Design the hub that joins shaft, magnet ring and propeller in a flooded thruster motor. It turns at up to 3,800 rpm in fresh or salt water.

All distances run forward from the face on which the propeller sits.

- Shaft: knurled seat, 5.03 mm diameter, pressed in.
- Magnet ring: 35 mm outside, 32.2 bore, bonded on; its end face lies at 2.5.
- Propeller: its cup has a 35.2 mm bore. Two M3 x 8 screws pass through 2.5 mm of it, 10 mm either side of the axis. Two 5 mm water holes lie at the same radius, at right angles.
- Bearing: a plastic flange 11 mm across has its face at 6.5 and takes 45 N of thrust from this part.
- The fixed windings begin at 7.5.
- Torque: 0.5 N m peak.

The yearly need is 1,200.

Shaft and magnets must run true to each other, so both seats are turned in one chucking. Aluminium 6061-T6 is light and threads well; it is anodised with the fits masked.

A 32.14 mm spigot, 3 mm long, centres the magnet ring with a thin glue gap, and a 35 mm shoulder sets its depth. The 5 mm bore grips the shaft with 0.03 mm of interference.

The central boss is 10 mm across and ends at 6.5, where it runs on the bearing's flange: 45 / 59 mm² = 0.8 MPa. The rest of the disc stops at 5.5, which keeps it 2 mm from the windings and gives the propeller's screws 5.5 mm of thread. At peak torque each screw carries 0.5 / (2 x 0.010) = 25 N.

Two 5 mm holes continue the propeller's, so water flows through and cools the motor.

The part in CadQuery (millimetres):

```python
"""Rotor base. z runs forward, and the face on which the propeller sits lies at z = -23."""

import cadquery as cq

STEM_END_Z = -15.5
SHAFT_D = 5
BUSH_FLANGE = 1
YOKE_BORE = 32.2
ROTOR_D = 35
ROTOR_BOSS_D, ROTOR_SPIGOT_Z, ROTOR_SEAT_Z, ROTOR_REAR_Z, GLUE_GAP = 10, -17.5, -20.5, -23, 0.06
ROTOR_BOSS_Z = STEM_END_Z - BUSH_FLANGE
PROP_SCREW_X, FLUSH_HOLE_D = 10, 5


def half_section(*points):
    """A half section in (r, z), to be revolved about Z."""
    return cq.Workplane("XZ").polyline(points).close()


spigot = (YOKE_BORE - GLUE_GAP) / 2
disc = half_section(
    (SHAFT_D / 2, ROTOR_BOSS_Z), (ROTOR_BOSS_D / 2, ROTOR_BOSS_Z), (ROTOR_BOSS_D / 2, ROTOR_SPIGOT_Z), (spigot - 0.4, ROTOR_SPIGOT_Z), (spigot, ROTOR_SPIGOT_Z - 0.4),
    (spigot, ROTOR_SEAT_Z), (ROTOR_D / 2, ROTOR_SEAT_Z), (ROTOR_D / 2, ROTOR_REAR_Z + 0.4), (ROTOR_D / 2 - 0.4, ROTOR_REAR_Z),
    (SHAFT_D / 2 + 0.4, ROTOR_REAR_Z), (SHAFT_D / 2, ROTOR_REAR_Z + 0.4)).revolve(360, (0, 0, 0), (0, 1, 0))

screw_holes = (
    cq.Workplane("XY", origin=(0, 0, ROTOR_REAR_Z - 1))
    .pushPoints([(PROP_SCREW_X, 0), (-PROP_SCREW_X, 0)])
    .circle(1.5)
    .extrude(ROTOR_BOSS_Z - ROTOR_REAR_Z + 2)
)
flush_holes = (
    cq.Workplane("XY", origin=(0, 0, ROTOR_REAR_Z - 1))
    .pushPoints([(0, PROP_SCREW_X), (0, -PROP_SCREW_X)])
    .circle(FLUSH_HOLE_D / 2)
    .extrude(ROTOR_BOSS_Z - ROTOR_REAR_Z + 2)
)

result = disc.cut(screw_holes).cut(flush_holes)
```
